A drive rod in a palletizing robot swings in a fork whose two ears, each bored 50 H7, reach from 35 to 68 mm either side of the rod's middle. The joint's pin fills the first ear but is only 40 mm thick through the rod's bearing, whose inner ring ends 14 mm past the middle, and through the second ear; its M40 x 1.5 thread for a lock nut starts 69 mm out. Design what supports the pin in that second ear and passes the nut's clamping force to the bearing ring, with up to 35 kN across the ear and 800 pieces a year.

Two jobs share one ring-shaped space. Across the ear the part carries 35 kN, which on 50 x 33 mm is only 21 MPa. Along the pin it is a strut between nut and bearing.

So it is a plain sleeve, 55 mm long, from the inner ring at 14 mm to the thread at 69. That leaves it 1 mm proud of the ear, and the nut presses on the sleeve and never on the casting. If it ended short of the ear's face, the nut would pull the ears together and leave the bearing loose.

The outside is 49.96 mm, so it slides in the ear while the nut is tightened. The bore is 40.1 mm over the pin. The wall is then 4.9 mm, turned from 42CrMo4 hollow bar in two chuckings. Chamfers of 0.8 mm on all edges lead it in, and zinc keeps it from rusting fast in the ear.

The model, in OpenSCAD:

```openscad
// Rod sleeve. Z runs along the pin from the rod's middle, and the nut lies toward -Z.

$fn = 180;

LEAD_IN = 0.8;
PLAY = 0.04;  // slip fits, off the shaft
ROD_SEAT_Y = 68;
ROD_BEARING = [40, 80, 28];
ROD_SEAT = 50;

ROD_NUT = -ROD_SEAT_Y - 1;
ROD_END = -ROD_BEARING[2] / 2;
OUTSIDE = ROD_SEAT - PLAY;
BORE = ROD_BEARING[0] + 0.1;

// A hollow cylinder about Z from z0 to z1, with a lead-in at both ends, outside and in the bore.
module sleeve(outside, bore, z0, z1) {
    r = outside / 2;
    b = bore / 2;
    rotate_extrude()
        polygon([
            [b + LEAD_IN, z0],
            [r - LEAD_IN, z0],
            [r, z0 + LEAD_IN],
            [r, z1 - LEAD_IN],
            [r - LEAD_IN, z1],
            [b + LEAD_IN, z1],
            [b, z1 - LEAD_IN],
            [b, z0 + LEAD_IN]
        ]);
}

sleeve(OUTSIDE, BORE, ROD_NUT, ROD_END);
```
